On a hand winch, a small pinion on the crank's shaft turns the rope drum through a toothed wheel fixed to the drum's end flange. This brief is for the wheel.

- Pinion: 11 teeth, module 3, 20° pressure angle, profile shift +0.4, 79.5 mm from the drum's axis. Its face runs from 1.5 to 13.5 mm out from the flange.
- Gear ratio: 3.7 to 4.0.
- Flange: steel, 3 mm thick, 132 mm in diameter.
- A ratchet of 40 mm diameter turns on the pinion's shaft, starting 13.5 mm out from the flange. Nothing on the wheel may touch it.
- Torque: up to 144 N m, by hand, at low speed.
- The winch stands in the rain and gets little care. The teeth must run with some dirt and plating on them.
- 2,000 a year.

With module 3 and a 79.5 mm centre distance the two gears share 53 teeth, so the wheel has 42 and the ratio is 3.82. A shift of -0.4 matches the pinion and keeps the standard centres. The teeth are thinned by 0.2 mm, for plating and dirt.

The tooth force is 144 N m / 63 mm = 2.3 kN. The ring is 12 mm thick, so 10.5 mm is in mesh and 1.5 mm is left to the ratchet.

Six rivets hold it to the flange on a 50 mm radius. The torque puts 144 / 0.05 / 6 = 480 N on each. Nothing else centres the ring, so they also share the push on the teeth, 2.3 kN / cos 20° / 6 = 0.41 kN each. Where the two line up, a rivet takes 0.89 kN, or 45 MPa on 5 mm, still light for steel. Their heads stay clear of the ratchet's sweep, which comes to 59.5 mm from the axis. The 84 mm bore leaves about 5.4 mm of steel on each side of the rivet holes.

C45 is laser-cut, teeth and bore in one run, which suits slow hand gears and needs no cutter. The 5.2 mm rivet holes are drilled while the ring is soft. Then it is hardened and zinc-plated.

The model, in CadQuery:

```python
"""Gear ring."""

import math
import cadquery as cq

MODULE = 3
GEAR_TEETH = 42
SHIFT = 0.4
BACKLASH = 0.2
GEAR_T, GEAR_BORE, RIVET_R, RIVET_D, RIVETS = 12, 84, 50, 5, 6
RIVET_HOLE = RIVET_D + 0.2


def radial(r, angle):
    return r * math.cos(math.radians(angle)), r * math.sin(math.radians(angle))


def involute_gear(teeth, shift):
    """20 degree teeth with filleted roots, the first on +x."""
    pitch, pressure = MODULE * teeth / 2, math.radians(20)
    base, tip, root = pitch * math.cos(pressure), pitch + MODULE * (1 + shift), pitch - MODULE * (1.25 - shift)
    half = (MODULE * (math.pi / 2 + 2 * shift * math.tan(pressure)) - BACKLASH) / (2 * pitch) + math.tan(pressure) - pressure
    rolls = [math.sqrt((tip / base) ** 2 - 1) * k / 4 for k in range(5)]
    foot = [(root + up * MODULE, math.degrees(half + out * MODULE / root)) for up, out in ((0, 0.3), (0.15, 0.07))]
    flank = foot + [(base * math.hypot(1, t), math.degrees(half - t + math.atan(t))) for t in rolls]
    step = 360 / teeth
    tooth = [(r, -a) for r, a in flank] + [(tip, 0)] + flank[::-1] + [(root, step / 2)]
    points = [radial(r, a + k * step) for k in range(teeth) for r, a in tooth]
    points.append(points[0])
    profile = cq.Workplane("XY").moveTo(*points[0])
    for middle, end in zip(points[1::2], points[2::2]):
        profile = profile.threePointArc(middle, end)
    return profile.close()


result = (
    involute_gear(GEAR_TEETH, -SHIFT)
    .extrude(GEAR_T)
    .faces(">Z")
    .workplane()
    .hole(GEAR_BORE)
    .faces(">Z")
    .workplane()
    .polarArray(RIVET_R, 0, 360, RIVETS)
    .hole(RIVET_HOLE)
)
```
